One spring-driven rocker also turns the isolating blades of a 12 kV switch, and this part connects its pin to the pin on the blade spindle's crank. The pins are 11.96 mm across and 72.1 mm apart, each leaves 10.2 mm between collar and clip, and each runs in a dry bush 14 mm outside and 10 mm long that this part has to hold. With the switch closed, the 25 mm blade spindle passes beside it, its axis 28.4 mm from the line through the pins. A hook then holds the spindle with an estimated 2.4 kN at 60 mm radius, so the pull between the pins is 2.4 × 60 / 28.4 = 5.1 kN; the life is 10,000 operations in dry gas, without oil, and the volume 1,000 a year.

The pull runs straight from pin to pin, so a straight flat bar is enough, with no bend to straighten under load. It is laser-cut from 10 mm S355, as thick as the bushes are long, which leaves 0.2 mm of play between collar and clip. Rolled plate can be 0.3 mm or more over its size, which would use up that play, so a bar that measures over 10.1 mm is ground down to 10 mm before its holes are bored. A bush can be 0.25 mm over its length too, so one that measures over 10.1 mm is filed back to the bar's face once it is pressed in.

The spindle limits the width. At 27 mm the bar clears it by 28.4 − 12.5 − 13.5 = 2.4 mm when the switch is closed. The ends are rounded about the pins, so each eye has 6.5 mm of steel round its bush. Across an eye, 5,100 / (13 × 10) = 39 MPa, far below yield. The bushes see 5,100 / (12 × 10) = 43 MPa, which a PTFE-lined bush bears while it stands still under the latch.

The laser cuts both holes to 13 mm, and they are bored to 14 H7 (14.000 to 14.018 mm) before the bushes are pressed in. The bushes are wrapped from strip and made slightly over 14 mm, to press into a hole of that size. Their wall is up to 1.005 mm thick, so the bore is then at least 14 − 2.01 = 11.99 mm, 0.03 mm over the pin. In a hole of 13.97 mm it could close to 13.97 − 2.01 = 11.96 mm, which leaves an 11.96 mm pin no running play. Boring also corrects the laser's hole positions, and the distance between them sets the blades' angle. The bar is zinc-plated outside the holes.

The part in OpenSCAD (millimetres):

```openscad
// Blade link.

$fn = 96;

FEET = 160;
AXIS_Z = FEET + 250;
LEVER_AT = [74, FEET + 350];
BLADE_AT = [3, AXIS_Z];
CAM_T = 10;
LINK_R = 80;
LINK_ANGLE = 217;
BLADE_CRANK_R = 40;
BLADE_CRANK_ANGLE = 184;
LINK_FROM = polar(LEVER_AT, LINK_R, LINK_ANGLE);
LINK_TO = polar(BLADE_AT, BLADE_CRANK_R, BLADE_CRANK_ANGLE);
LINK_BUSH_D = 14;
LINK_W = 27;

length = norm(LINK_TO - LINK_FROM);

function polar(centre, radius, angle) = centre + radius * [cos(angle), sin(angle)];

module at_ends() {
    for (x = [0, length])
        translate([x, 0])
            children();
}

module link() {
    linear_extrude(height = CAM_T)
        difference() {
            hull()
                at_ends()
                    circle(d = LINK_W);
            at_ends()
                circle(d = LINK_BUSH_D);  // bored to H7: a tighter hole closes the bush on its pin
        }
}

link();
```
